A drone's landing leg hangs from a short tube that sticks out of the hub. Please design that tube; 120 a year.

Measure from its inner end. Four hub clamps, each 8 mm wide, hold it at 8, 43, 75 and 107 mm. Two leg hangers, each 10 mm wide, sit at 149 and 188 mm. All have bonded octagonal seats for a section 30 mm wide and 48 mm high with 9 mm bevels, which the rotor arms also use.

A hard landing pushes up with 736 N at 355 mm, and sideways along the tube with 184 N at 530 mm below its axis. Two 1.5 mm motor leads run inside and leave underneath at 171 mm, through a rubber grommet for a 6 mm hole in a wall of up to 1.5 mm.

The worst bending is at the outer edge of the last hub clamp, 111 mm from the inner end: 736 N x 244 mm + 184 N x 530 mm = 277 N m.

With a 1.3 mm wall the octagon has a section modulus of about 1,860 mm³, so the stress is 149 MPa. 6061-T6 carries that, and it lets the piece be sawn from the same tube as the rotor arms. The wall also fits the grommet.

The length is 196 mm, which leaves 3 mm beyond the outer hanger. The only other feature is the 6 mm lead hole in the lower flat. It lies between the hangers, where the moment is about 110 N m, well under half the peak. It is drilled in a jig. No bolts cross the tube, since clamps and glue hold it.

The model, in build123d:

```python
"""Gear tube."""

import math
from build123d import *

GLUE = 0.1
TUBE_W, TUBE_H, TUBE_BEVEL, TUBE_CORNER = 30, 48, 9, 3.5
TUBE_WALL = 1.3
GEAR_TUBE_START, GEAR_TUBE_END = 100, 296
GEAR_LEAD_X = 271
GEAR_LEAD_D = 6


def facing(origin, normal):
    return Plane(origin, z_dir=normal).location


def octagon(grow=0.0):
    """The section of the boom tube, grown all round."""
    with BuildSketch() as s:
        Rectangle(TUBE_W + 2 * grow, TUBE_H + 2 * grow)
        chamfer(s.vertices(), TUBE_BEVEL + grow * (2 - math.sqrt(2)))
        fillet(s.vertices(), TUBE_CORNER + min(grow, GLUE) if grow >= 0 else max(TUBE_CORNER + grow, 2))
    return s.sketch


def octagon_tube(length, bolts=()):
    with BuildPart() as p:
        with BuildSketch(Plane.YZ):
            add(octagon())
            add(octagon(-TUBE_WALL), mode=Mode.SUBTRACT)
        extrude(amount=length)
        for x, z, d in bolts:
            with Locations(facing((x, 0, z), (0, 1, 0))):
                Hole(d / 2, TUBE_W)
    return p.part


with BuildPart() as p:
    add(octagon_tube(GEAR_TUBE_END - GEAR_TUBE_START))
    with Locations((GEAR_LEAD_X - GEAR_TUBE_START, 0, -TUBE_H / 2)):
        Hole(GEAR_LEAD_D / 2, 2 * TUBE_WALL)

result = p.part
```
